This piece keeps a drone motor's rotor from flying off its bearings. It enters the hollow shaft from below and pulls the two inner rings tight: 3 N m of tightening, 1.9 kN of clamp, against 87 N of thrust.

Zero is the face of the shim that it bears on, positive into the shaft. The shim is 15 mm outside, 12.2 bore and 0.3 thick, and has to be kept central. The shaft's end is at 1.3 mm, with a 45° mouth 10.6 mm wide leading to an M8 × 1 thread that runs to 12.1 mm. The clamp must reach the rings, never the shaft's end. Behind, a fixed cover lies at −1.8 mm and must not be touched. A common hand key should fit. 1,500 a year; damp.

Only 1.8 mm is free behind the shim, so the head is a 15 mm flange 1.5 thick and clears the cover by 0.3. That is too thin for a key socket. I let the head continue inward as a 45° cone, 11.8 mm at its root: it centres the shim and houses a 4 mm hexagon socket 2.5 deep. The cone stays 0.4 mm, measured along the axis, off the shaft's mouth, so all the clamp goes into the rings.

The socket's drilled point ends 2.1 mm in, before the neck begins at 2.85. The 6.7 mm neck is therefore solid: 1.9 kN over 35 mm² is 54 MPa. Fillets of 0.4 soften its corners. At 13 mm long, the screw engages about 7 mm of thread.

I turn it from 420 stainless, broach the socket, then harden and temper it to 34 HRC so the key does not round it.

The part in CadQuery (millimetres):

```python
"""Retaining screw. Its origin is the face that bears on the shim."""

from math import cos, radians, tan
import cadquery as cq

LEAD_IN = 0.3
DRILL_POINT = 140
BEARING_BORE = 12
COLLAR_D = 15
SHIM_T = 0.3
SCREW_THREAD = 8
SCREW_L = 13
SCREW_FLANGE_T, SCREW_CONE_D = 1.5, BEARING_BORE - 0.2  # under its flange the head is a cone, which centres the shim and holds the socket
RELIEF_D, RELIEF_W, RELIEF_R = 6.7, 1.5, 0.4  # the neck is solid
NECK_Z, THREAD_FLANK = SHIM_T + (SCREW_CONE_D - RELIEF_D) / 2, (SCREW_THREAD - RELIEF_D) / 2
SOCKET_AF, SOCKET_PLAY, SOCKET_DEPTH, SOCKET_PILOT_DEPTH = 4, 0.05, 2.5, 2.9  # for a 4 mm hexagon key


def drill_tip(d):
    return d / 2 / tan(radians(DRILL_POINT / 2))


def half_section(*corners):
    """The section of a turned piece, from its (diameter, height) corners."""
    return cq.Workplane("XZ").polyline([(d / 2, z) for d, z in corners]).close()


def screw_profile():
    """From the tip of the retaining screw to the rim of its flange."""
    return [(RELIEF_D, SCREW_L), (SCREW_THREAD, SCREW_L - THREAD_FLANK), (SCREW_THREAD, NECK_Z + RELIEF_W + THREAD_FLANK),
            (RELIEF_D, NECK_Z + RELIEF_W), (RELIEF_D, NECK_Z), (SCREW_CONE_D, SHIM_T), (SCREW_CONE_D, 0), (COLLAR_D, 0)]


c, top = LEAD_IN, -SCREW_FLANGE_T
section = half_section(
    (0, SCREW_L), *screw_profile(), (COLLAR_D, top + c), (COLLAR_D - 2 * c, top), (SOCKET_AF, top),
    (SOCKET_AF, top + SOCKET_PILOT_DEPTH), (0, top + SOCKET_PILOT_DEPTH + drill_tip(SOCKET_AF)))
socket = (
    cq.Workplane("XY", origin=(0, 0, top))
    .polygon(6, (SOCKET_AF + SOCKET_PLAY) / cos(radians(30)))
    .extrude(SOCKET_DEPTH)
)
screw = (
    section.revolve(360, (0, 0, 0), (0, 1, 0))
    .edges("%CIRCLE")
    .edges(cq.selectors.BoxSelector((-1, -1, NECK_Z - c), (1, 1, NECK_Z + RELIEF_W + c)))
    .fillet(RELIEF_R)
    .cut(socket)
)

result = screw
```
